This member ties the two sides of a tracked carrier together at the drive end. Fifty a year, for outdoor work.

Measure from the machine's centre line. Underneath, at 465 mm each side, lie the track beams, 60 wide. On top, at 260 mm, stand the deck's posts, 80 across the machine and 40 lengthwise. Light valve brackets stand between them. Against the rear face, at 270 mm, butt two rails, 60 wide and 40 high, with their tops level with the posts' feet. At 420 to 435 mm the motor plates straddle the member; their slots will be cut to your section.

With a crate half on the deck's front edge, posts and rails bring 3.6 kN down on each side. A motor's brake can twist its plate with 600 N m about the member's length, and the track pulls it rearward with 9 kN at 465 mm, 45 mm below the posts' feet.

The weight comes down at the posts and is carried at the beams, 205 mm further out, while the brakes twist the ends. Twist rules out an open channel, so this is a closed tube: 60 x 40 x 4 in S235, sawn square.

- Bending: 3,600 x 205 / 8,400 = 88 MPa of 235.
- Twist, with the track pulling 25 mm below the tube's middle: (600,000 + 9,000 x 25) / (2 x 56 x 36 x 4) = 51 MPa.
- Track pull, between plate and beam: 9,000 x 37.5 / 10,700 = 32 MPa.

The 40 mm height matches the rails, so posts and rails meet one level. The 60 mm depth gives the 40 mm posts a full seat with room for a weld. At 990 mm the ends finish flush with the beams' outer sides.

It has no holes at all: everything is welded on. Both ends are chamfered 0.3 mm inside and out, where hands reach them.

The model, in OpenSCAD:

```openscad
// Front cross member, drawn along z from one end: the machine's centre line is at z = 495, x points rearward and y up.

$fn = 96;

BASE_TUBE = [60, 40, 4, 6];
EDGE_BREAK = 0.3;  // chamfer on cut edges that a hand meets
TRACK_X = 465;
FRONT_CROSS_L = 2 * TRACK_X + BASE_TUBE[0];
eps = 0.01;

length = FRONT_CROSS_L;
edge = EDGE_BREAK;

w = BASE_TUBE[0];
h = BASE_TUBE[1];
wall = BASE_TUBE[2];
r = BASE_TUBE[3];

// The hull of the children set at the four corner centres, which the outer and inner radii share.
module hull_corners() {
    hull()
        for (x = [-1, 1], y = [-1, 1])
            translate([x * (w / 2 - r), y * (h / 2 - r), 0])
                children();
}

// The tube's outside, chamfered at both ends.
module outside() {
    hull_corners() {
        cylinder(h = length, r = r - edge);
        translate([0, 0, edge])
            cylinder(h = length - 2 * edge, r = r);
    }
}

// The chamfer on the bore's mouth at z = 0.
module mouth() {
    hull_corners()
        translate([0, 0, -eps])
            cylinder(h = edge + 2 * eps, r1 = r - wall + edge + eps, r2 = r - wall - eps);
}

difference() {
    outside();
    hull_corners()
        translate([0, 0, -1])
            cylinder(h = length + 2, r = r - wall);
    mouth();
    translate([0, 0, length])
        mirror([0, 0, 1])
            mouth();
}
```
